Five parallel heat pipes lie in a grooved copper block, and this part closes over them. It holds them down, helps carry heat round to their upper sides, and carries the floor of a sheet support.

Take the copper block's top as datum. The pipes are 6 mm in diameter at 8.5 mm pitch, with centres 1 mm above datum. They are straight for 31 mm, then bend upwards at both ends. The support's floor lies 6 mm above datum. Cast lands stand 20.5 mm either side of the middle pipe, and the part must pass between them.

It is soldered to pipes, block and support, with 0.05 mm gaps round the pipes. The yearly need is 30,000.

The pipes are straight and parallel where this part sits, so one constant section does the whole job. I extrude it in 6063-T6 aluminium and saw it into 31 mm slices, the length of the straight run. Nickel plating makes it solderable.

The section is 40 mm wide, which leaves 0.5 mm to the land on each side. Its grooves are 6.1 mm wide with round tops, and 1.95 mm of metal remains over the pipes. Four ribs, 2.4 mm wide, reach down between the pipes to the copper. They give the support a direct footing, so its load does not rest on the pipe walls.

The outer two pipes are covered only on top and on their inner side. A full wall outside them would not fit between the lands. Small 0.4 mm radii on the corners suit the extrusion die.

The model, in CadQuery:

```python
"""Pipe cap. Heights (z) count from 3.5 mm below the copper block's top, which is at slug_top; the support's floor is at base_t."""

import cadquery as cq

base_t = 9.5
slug_top = 3.5
solder_gap = 0.05
pipe_d = 6
pipe_y = 27.5
pipe_z = 4.5
pipe_bend = 12
pipe_seat = pipe_d + 2 * solder_gap
groove_xs = [8.5 * i for i in range(-2, 3)]
cap_l = 40
cap_w = 2 * (pipe_y - pipe_bend)


def outline(corners):
    """A sketch from corners (u, v, radius)."""
    points = [(u, v) for u, v, _ in corners]
    sketch = cq.Sketch().polygon([*points, points[0]])
    for u, v, r in corners:
        sketch = sketch.reset().vertices(cq.selectors.NearestToPointSelector((u, v, 0))).fillet(r)
    return sketch.reset()


def cap_section():
    r = pipe_seat / 2
    groove = [(-r, slug_top, 0.4), (-r, pipe_z + r, r - 0.01), (r, pipe_z + r, r - 0.01), (r, slug_top, 0.4)]
    grooves = [(x + u, z, tip) for x in groove_xs for u, z, tip in groove]
    return [(-cap_l / 2, pipe_z + r, 0.4), *grooves[2:-2], (cap_l / 2, pipe_z + r, 0.4), (cap_l / 2, base_t, 0.4), (-cap_l / 2, base_t, 0.4)]


result = (
    cq.Workplane("XZ", origin=(0, cap_w / 2, 0))
    .placeSketch(outline(cap_section()))
    .extrude(cap_w)
)
```
